- Keeps a track roller and a lift arm apart on the same shaft.
- Shaft: 15.95 across.
- Inboard neighbour: the flange of the arm's bush, 24 across. The arm swings by 35° over the lift's travel.
- Outboard neighbour: a stainless roller, 39.2 across. Its flat face begins at diameter 20.
- The two faces are 19.175 apart, and both parts must turn freely.
- Side load: up to about 20 N on sloping ground.
- Outdoors, with dust and spray, and nobody will grease it.
- 40 a year, two on each lift.

Both neighbours turn against this ring without grease, so I make it of acetal, which slides on steel and doesn't rust. It is turned from rod; a mould would make no sense for 40 a year.

The length is 18.775 mm, which leaves 0.4 mm of play in all. The 16.1 mm bore runs loosely on the shaft.

The outside has narrow limits. It must be larger than 20 mm to reach the roller's flat face, and I keep it within the 24 mm flange. At 23 mm, less a 0.3 mm chamfer, it touches the roller on a ring 1.2 mm wide. That is about 80 mm², so 20 N presses with only 0.25 MPa.

CAD program (CadQuery, mm):

```python
"""Axle spacer."""

import cadquery as cq

SHEET = 1.9
ARM_T = 15.875
ARM_X = 132
BUSH_BORE = 16
BUSH_FLANGE = (24, 1)
PLAY = 0.2
TAB_X = ARM_X - ARM_T - SHEET  # the spacer's inboard end, from the lift's middle
ROLLER_X = ARM_X + BUSH_FLANGE[1] + PLAY
TOP_SPACER_D = 23
TOP_SPACER_L = ROLLER_X - PLAY - TAB_X
d = TOP_SPACER_D
bore = BUSH_BORE + 0.1
length = TOP_SPACER_L
edge = 0.3

ring = (
    cq.Workplane("XY")
    .circle(d / 2)
    .circle(bore / 2)
    .extrude(length)
    .edges("%CIRCLE")
    .chamfer(edge)
)

result = ring
```
